- Job: the upright of a welding robot's floor stand, joining its floor plate to its top plate.
- Datum: floor level, on the stand's vertical axis.
- Below: a 424 mm square steel plate, top face at 20 mm. Anchor nuts need a washer of 36 mm; the nearest is centred 160 mm forward and 66 mm to the side.
- Above: a 336 mm square steel plate, underside at 364 mm. M16 threads run through it on a 290 mm square, and the bolt ends must stay clear.
- Load: 600 N m of overhang that swings round with the arm; about 4,000 N m in an emergency stop.
- Stiffness: this part may move a torch 2.1 m from the axis by no more than 0.05 mm under the 600 N m.
- Indoors, with spatter and dust. 300 a year.

Stiffness governs here, in every direction, because the arm swings round. A closed square tube suits that, and in a stock size its only forming step is a saw cut at each end. The standard sizes here are 220 and 250 mm, and I take 220 × 220 × 8 mm, which is stiff enough. A 230 mm tube would have to be formed specially, to gain only 0.005 mm at the torch. I use S235, which welds readily to both plates.

The tube is 220 mm square with an 8 mm wall. Its second moment is (220⁴ − 204⁴) / 12 ≈ 51 × 10⁶ mm⁴, less 2 × 10⁶ for the round corners, so 49 × 10⁶ mm⁴. Under 600 N m its top tilts by 600,000 × 344 / (210,000 × 49 × 10⁶) ≈ 0.020 mrad, which moves the torch 0.042 mm, within the 0.05 mm. The emergency stop gives only about 12 MPa, at a corner when the arm points over it.

The faces stand 110 mm from the axis. That leaves 32 mm to the nearest anchor washer and 27 mm to the M16 threads, enough for weld and spanner. The length is 344 mm, exactly the space between the plates. It has no holes of its own.

The part in FreeCAD (millimetres):

```python
"""Column. Z = 0 is its lower end, 20 mm above the floor."""

import FreeCAD as App
import Part
from FreeCAD import Vector

PEDESTAL_H = 380
FLOOR_PLATE_T = 20
COLUMN, COLUMN_WALL, COLUMN_R = 220, 8, 16  # stock square tube
TOP_PLATE_T = 16


def rounded_bar(size, radius, height):
    """Square bar centred on the Z axis, with rounded upright edges."""
    bar = Part.makeBox(size, size, height, Vector(-size / 2, -size / 2, 0))
    upright = [e for e in bar.Edges if e.BoundBox.ZLength > height / 2]
    return bar.makeFillet(radius, upright)


height = PEDESTAL_H - FLOOR_PLATE_T - TOP_PLATE_T
outside = rounded_bar(COLUMN, COLUMN_R, height)
inside = rounded_bar(COLUMN - 2 * COLUMN_WALL, COLUMN_R - COLUMN_WALL, height)
column = outside.cut(inside)

result = column
Part.show(result)
```
